Two track sections, each 154 mm long, extend a tray collector to the left, and one member inside them has to carry both and keep them in line. It butts on the collector's side plate, whose face lies 1.5 mm beyond the sections' 308 mm and which offers two M4 clearance holes 12 mm apart on a level line; the sections' front sheet and back plate stand 50 mm apart, with these holes midway between them, and the track's underside lies 14.6 mm above that line. From each section's outer end, M3 screws enter at 31 and 135 mm through both sheets, and at 6.5 mm, 1.5 mm lower, through the front sheet; a leg is held by an M4 screw on the centreline at 12 mm. An M5 x 0.5 sensor looks up through the track on the centreline, 28 mm from the far end. Two full trays weigh 0.3 kg; make 300 a year, for a dry bench.

Strength hardly matters with 0.3 kg on legs 154 mm apart; threads in the right places do. Flat bar of 6061, 50 x 12 mm, is as wide as the space between the two sheets, so its edges stay as they come, and both sheets screw directly onto them. Besides drilling and tapping, the sawn length needs only its end at the side plate milled square: 0.1 mm out over the 12 mm height would put the far end 2.6 mm too high or too low.

One bar of 309.5 mm runs through both sections. Two short bars would meet right under the joint between the sections, where a step could catch a tray. The 12 mm thickness leaves 4 mm of metal above and below the M4 threads in the end face, and its top stays 8.6 mm below the track.

Each edge has M3 threads 8 mm deep, with one more per section at the front. Two M4 threads take the legs. The sensor screws into its own through thread, 28 mm from the outer end, and needs no bracket.

CAD program (CadQuery, mm):

```python
"""Long spine."""

import cadquery as cq

PITCH = {3: 0.5, 4: 0.7}  # ISO coarse threads
skin = 1.5
rod_z = 31.5
rail_l = 154
spine_w, spine_h, spine_holes = 50, 12, 12
leg_in = 12
rail_screws = [(6.5, 30), (31, rod_z), (135, rod_z)]  # from a section's outer end, height
full_sensor = 28


def tapped(size, points, plane, depth):
    """Blind threads, drilled three pitches deeper, that end in the drill's point."""
    drill = size - PITCH[size]
    end = depth + 3 * PITCH[size]
    tool = (
        cq.Workplane("XZ")
        .polyline([
            (0, 0),
            (size / 2, 0),
            (size / 2, -depth),
            (drill / 2, -depth),
            (drill / 2, -end),
            (0, -end - 0.3 * drill),
        ])
        .close()
        .revolve(360, (0, 0, 0), (0, 1, 0))
        .val()
    )
    return cq.Workplane(plane).pushPoints(points).eachpoint(lambda loc: tool.moved(loc), True)


sections = 2

length = sections * rail_l + skin
starts = [k * rail_l for k in range(sections)]

spine = (
    cq.Workplane("XY")
    .box(length, spine_w, spine_h, centered=(False, True, True))
    .faces(">Z")
    .workplane(origin=(0, 0, 0))
    .pushPoints([(x + leg_in, 0) for x in starts])
    .hole(4)
)
if sections > 1:
    spine = spine.faces(">Z").workplane(origin=(0, 0, 0)).pushPoints([(full_sensor, 0)]).hole(5)

front = cq.Plane(origin=(0, -spine_w / 2, 0), xDir=(1, 0, 0), normal=(0, -1, 0))
back = cq.Plane(origin=(0, spine_w / 2, 0), xDir=(1, 0, 0), normal=(0, 1, 0))
end_face = cq.Plane(origin=(length, 0, 0), xDir=(0, 1, 0), normal=(1, 0, 0))

front_screws = [(start + x, z - rod_z) for start in starts for x, z in rail_screws]
back_screws = [(start + x, rod_z - z) for start in starts for x, z in rail_screws[sections > 1:]]

spine = (
    spine
    .cut(tapped(3, front_screws, front, 8))
    .cut(tapped(3, back_screws, back, 8))
    .cut(tapped(4, [(-spine_holes / 2, 0), (spine_holes / 2, 0)], end_face, 10))
)

result = spine
```
